In a nutrunner's head, three spur gears stand in a row, each in two needle bearings. This part holds the three front bearings. Datum: first gear's axis at x = 0; z = 0 is the face on which the gears' thrust washers run, z forward.

- Axes at x = 0, 33 and 67 mm.
- Drawn cups 28 mm outside at the first two axes and 32 mm at the third, all 20 mm long, entered from z = 0 and never proud of it.
- Load per bearing across the row: 4.4, 8.8 the opposite way, and 4.4 kN. The outer two also push apart along the row with 2.1 kN each.
- It sits in a round-ended pocket of 19.4 mm radius about the outer axes. A flat cover closes the pocket at z = 31.
- About the third axis, a 36 mm nut and a tube end fill z = 22.5 to 31. A splined shaft of 18.2 mm is passed in there from the front.
- 300 a year.

The loads across the row almost cancel inside the plate: 8.8 × 33 − 4.4 × 67 leaves about 4 N m. The pocket's wall can therefore locate it alone, with 0.025 mm of clearance a side, and no dowels are needed. Two M5 threads at x = 16.5, 12 mm deep, only draw it against the cover.

It is milled from aluminium 7075, with outline and bearing seats cut in one set-up so that the gear centres hold. Each seat is 0.03 mm under its cup and 20.5 mm deep, so the cup is pressed down to a floor and stays 0.5 mm below the face.

Beyond x = 47.5 the plate is cut down to 22 mm thick, which clears the nut and tube end. That leaves a 1.5 mm floor under the third cup, enough to stop it during pressing. A 22 mm hole through this floor passes the splined shaft.

The part in CadQuery (millimetres):

```python
"""Bearing plate. The gear room alone locates it; two screws in clearance holes draw it against the cover."""

import math
import cadquery as cq

FIT = 0.05  # a turned or milled pilot's clearance
CUP_GRIP = 0.03  # an R7 seat's grip on a drawn cup
LEAD_IN = 0.5  # at a milled seat, pocket or pilot
PITCH = {2: 0.4, 2.5: 0.45, 3: 0.5, 4: 0.7, 5: 0.8, 6: 1, 8: 1.25}
TAP_DRILL = {2: 1.6, 2.5: 2.05, 3: 2.5, 4: 3.3, 5: 4.2, 6: 5, 8: 6.8}
DRILL_POINT = 140
HEAD = 62
HK2220 = (22, 28, 20)
HK2520 = (25, 32, 20)
INPUT, IDLER, OUTPUT = [(2, teeth, 0, 25, 0.08) for teeth in (16, 17, 17)]


def centres(a, b):
    return a[0] * (a[1] + b[1]) / 2


IDLER_X = centres(INPUT, IDLER)
SPINDLE_X = IDLER_X + centres(IDLER, OUTPUT)
GEAR_X = (0, IDLER_X, SPINDLE_X)
GEAR_ROOM_R = 19.4
BEARING_PLATE_T = 31
NUT_STEP_X = 47.5
NUT_STEP_Z = 22
SLIDE_HOLE = 22
CUP_SETBACK = 0.5
CUP_SEATS, CUP_DEPTH = [cup[1] - CUP_GRIP for cup in (HK2220, HK2220, HK2520)], HK2220[2] + CUP_SETBACK  # each cup is pressed down to its floor
COVER_THREAD_DEPTH = 12
BEARING_PLATE_SCREWS = [(IDLER_X / 2, y) for y in (-13, 13)]


def cutter(*steps):
    """What a hole takes away below z = 0; its steps are (diameter, depth)."""
    points, top = [(0, 0)], 0
    for d, depth in steps:
        points += [(d / 2, -top), (d / 2, -depth)]
        top = depth
    points.append((0, -top - d / 2 / math.tan(math.radians(DRILL_POINT / 2))))
    return cq.Workplane("XZ").polyline(points).close().revolve(360, (0, 0), (0, 1))


def drilled_depth(d, depth):
    return depth + 3 * PITCH[d]


def tapped(d, depth):
    return cutter((d, depth), (TAP_DRILL[d], drilled_depth(d, depth)))


def seat(d, depth, lead=LEAD_IN):
    """A hole that takes a bearing, pilot or pin: a lead-in at its mouth, and a floor to stop on."""
    return (
        cq.Workplane("XZ")
        .polyline([(0, 0), (d / 2 + lead, 0), (d / 2, lead), (d / 2, depth), (0, depth)])
        .close()
        .revolve(360, (0, 0), (0, 1))
    )


def gear_room(less=0):
    """The pocket round the three offset gears."""
    width = 2 * (GEAR_ROOM_R - less)
    return cq.Workplane("XY").center(SPINDLE_X / 2, 0).slot2D(SPINDLE_X + width, width)


plate = gear_room(FIT / 2).extrude(BEARING_PLATE_T).faces("<Z").edges().chamfer(LEAD_IN)
plate = plate.cut(  # room for the rear ring nut
    cq.Workplane("XY", origin=(NUT_STEP_X, 0, NUT_STEP_Z)).box(HEAD, HEAD, HEAD, centered=(False, True, False))
)
for x, d in zip(GEAR_X, CUP_SEATS):
    plate = plate.cut(seat(d, CUP_DEPTH).translate((x, 0, 0)))
plate = plate.cut(cq.Workplane("XY").center(SPINDLE_X, 0).circle(SLIDE_HOLE / 2).extrude(BEARING_PLATE_T))
for x, y in BEARING_PLATE_SCREWS:
    plate = plate.cut(tapped(5, COVER_THREAD_DEPTH).translate((x, y, BEARING_PLATE_T)))

result = plate
```
